A 72 mm impeller throws 4.5 litres of sea water a second out through the top of our hull cleaner. Design the guard over that outlet: it keeps fingers and rope off the blades and guides the top of the water duct.

Take the shell's flat top as datum. The shell is 2.6 mm thick with a 75 mm hole. Below it, on the same axis, a duct of 74 mm bore ends 5 mm under the datum. Three 2.9 mm tapping screws come up through the shell on a 43.5 mm radius, evenly spaced, and reach about 6.5 mm above it. The blades end 65 mm below the datum. A tether grommet's flange begins 48.5 mm from the axis; stay inside that. Sun and salt water. We build 200 a year.

Bars, spigot and screw bosses in one piece suit sintered nylon powder at 200 a year, with no tool and no draft.

A spigot 72.5 mm across reaches 10 mm down, so it enters the duct by 5 mm with 0.75 mm to spare all round. Its 68 mm bore passes the jet. The flange is 94 mm across, which clears the grommet by 1.5 mm, and 8 mm thick, which leaves 1 mm over the 7 mm blind screw pilots. No screw shows from above.

Six bars 3.5 mm wide stand 10.5 mm apart, with a 3 mm bar across them. The 7 mm gaps stop a finger, and more than 60 mm separates bars and blades. About 2,300 mm² stays open, so the water leaves at 4.5 / 2.3 = 2 m/s. The bars are 6 mm deep for stiffness, and the flange's outer edge is rounded so that rope slides off.

The model, in OpenSCAD:

```openscad
// Grille.

$fn = 180;
eps = 0.01;

PILOT_29 = 2.3;
DUCT_D = 80;
DUCT_WALL = 3;
GRILLE_D = 94;
GRILLE_SCREW_R = 43.5;

mouth = DUCT_D - 2 * DUCT_WALL - 6;
spigot = DUCT_D - 2 * DUCT_WALL - 1.5;
rim_r = 2.5;

// A turned piece, from diameters and heights.
module turned(points) {
    rotate_extrude()
        polygon([for (p = points) [p[0] / 2, p[1]]]);
}

module body() {
    turned([
        [mouth, -10],
        [spigot - 1.5, -10],
        [spigot, -9],
        [spigot, 0],
        [GRILLE_D, 0],
        // rounded outer rim
        for (a = [0 : 5 : 90])
            [GRILLE_D - 2 * rim_r * (1 - cos(a)), 8 - rim_r * (1 - sin(a))],
        [mouth + 10, 8],
        [mouth + 8, 9],
        [mouth, 9]
    ]);
}

module bars() {
    translate([0, 0, 3])
        linear_extrude(6)
            intersection() {
                union() {
                    for (i = [0 : 5])
                        translate([0, (i - 2.5) * 10.5])
                            square([GRILLE_D, 3.5], center = true);
                    square([3, GRILLE_D], center = true);
                }
                circle(mouth / 2 + 1);
            }
}

difference() {
    union() {
        body();
        bars();
    }
    for (a = [0 : 120 : 240])
        rotate([0, 0, a])
            translate([GRILLE_SCREW_R, 0, -eps])
                cylinder(d = PILOT_29, h = 7 + eps);
}
```
